Sushi rolls are closed by four hinged plates. This is the one that stays still, under the roll.

Datum: the middle of its top face; x along the roll, y across.
- Hinge axes run along x at y = ±11, 1.6 mm above the top, on 3 mm steel pins at both ends.
- The neighbouring plates' knuckles take |x| = 97 to 102 and 109 to 114, up to 3.1 mm from the axes.
- The nori lies flat across |x| up to 96.
- A plastic bar beneath, 16 wide and 220 long, supports it. Its height can suit plates up to 2 mm thick. M4 screws pass through at x = ±105, y = 0.
- An upright steel lever is fixed to each end at x = ±114.3, between y = -7 and 7.

The roll presses with 46 N; a stalled fold lifts at the hinges with 180 N. Sticky rice must release, and it is washed nightly. 500 a year.

The bar carries the roll's 46 N directly, so the plate can be thin. I use 1.5 mm stainless 304, laser cut, with its hinge knuckles curled from the same sheet. Nothing is added that could trap rice.

The knuckles take the room left to them, |x| = 102.3 to 108.7 on both edges, curled to a 3.2 mm bore for the pins. They stay outside the 192 mm nori area, which is flat throughout. They also sit right beside the screws at ±105, so a stalled fold's 180 N reaches the screws with little bending of the plate.

The edges end 0.2 mm short of the hinge axes, and notches clear the neighbours' knuckles by 0.3 mm a side. The ends stand out a little, to x = ±114.3, where the levers are welded on.

A non-stick coat lets the rice go. It is baked on after welding, since the heat would burn it.

CAD program (FreeCAD, mm):

```python
"""Fixed plate. Its top face is z = 0, and its middle lies at x = 0, y = 121: take 121 off y for the brief's datum."""

import math
import FreeCAD as App
import Part
from FreeCAD import Vector


def polar(centre, distance, angle):
    return centre[0] + distance * math.cos(math.radians(angle)), centre[1] + distance * math.sin(math.radians(angle))


FORM_T = 1.5
FORM_W = 228
FORM_TOP = 146.5
FORM_Y = 121
FORM_PITCH = 22
REAR_HINGE = FORM_Y + FORM_PITCH / 2
FRONT_HINGE = FORM_Y - FORM_PITCH / 2
HINGE_Z = FORM_TOP + 1.6
OUTER_KNUCKLES = [(97, 102), (109, 114)]
INNER_KNUCKLES = [(102.3, 108.7)]
END_GUIDE_SCREW = 105
LEVER_X = FORM_W / 2 + 0.3


def slab(u0, v0, u1, v1):
    """A piece of the sheet between two opposite corners."""
    return Part.makeBox(abs(u1 - u0), abs(v1 - v0), FORM_T, Vector(min(u0, u1), min(v0, v1), -FORM_T))


def knuckle(x0, x1, y, way):
    """A knuckle from x0 to x1, curled up by 270 degrees from the sheet's edge at y, with a strip that roots it in the sheet."""
    radius = HINGE_Z - FORM_TOP

    def point(r, angle):
        u, v = polar((0, radius), r, angle)
        return Vector(x0, y + way * u, v)

    inner = [point(radius, angle) for angle in (-90, 45, 180)]
    outer = [point(radius + FORM_T, angle) for angle in (-90, 45, 180)]
    root_top = Vector(x0, y - way, 0)
    root_bottom = Vector(x0, y - way, -FORM_T)
    edges = [
        Part.LineSegment(root_bottom, outer[0]).toShape(),
        Part.Arc(*outer).toShape(),
        Part.LineSegment(outer[2], inner[2]).toShape(),
        Part.Arc(*reversed(inner)).toShape(),
        Part.LineSegment(inner[0], root_top).toShape(),
        Part.LineSegment(root_top, root_bottom).toShape(),
    ]
    return Part.Face(Part.Wire(edges)).extrude(Vector(x1 - x0, 0, 0))


UNIT_SCREWS = [(s * END_GUIDE_SCREW, FORM_Y) for s in (-1, 1)]

SEAM = 0.2

plate = slab(-FORM_W / 2, FRONT_HINGE + SEAM, FORM_W / 2, REAR_HINGE - SEAM)

# Each hinge gets curled knuckles and notches for its neighbour's.
notches, knuckles = [], []
for y, way in [(FRONT_HINGE, -1), (REAR_HINGE, 1)]:
    for s in (-1, 1):
        for x0, x1 in OUTER_KNUCKLES:
            notches.append(slab(s * (x0 - 0.3), y - way * 3.3, s * (x1 + 0.3), y))
        for x0, x1 in INNER_KNUCKLES:
            knuckles.append(knuckle(s * x0, s * x1, y, way))
plate = plate.cut(notches)

# Both ends stand out a little, where a lever is welded on.
lands = slab(-LEVER_X, FORM_Y - 7, LEVER_X, FORM_Y + 7)
plate = plate.multiFuse(knuckles + [lands]).removeSplitter()

screw_holes = [Part.makeCylinder(4.5 / 2, FORM_T + 2, Vector(x, y, -FORM_T - 1)) for x, y in UNIT_SCREWS]
result = plate.cut(screw_holes)
Part.show(result)
```
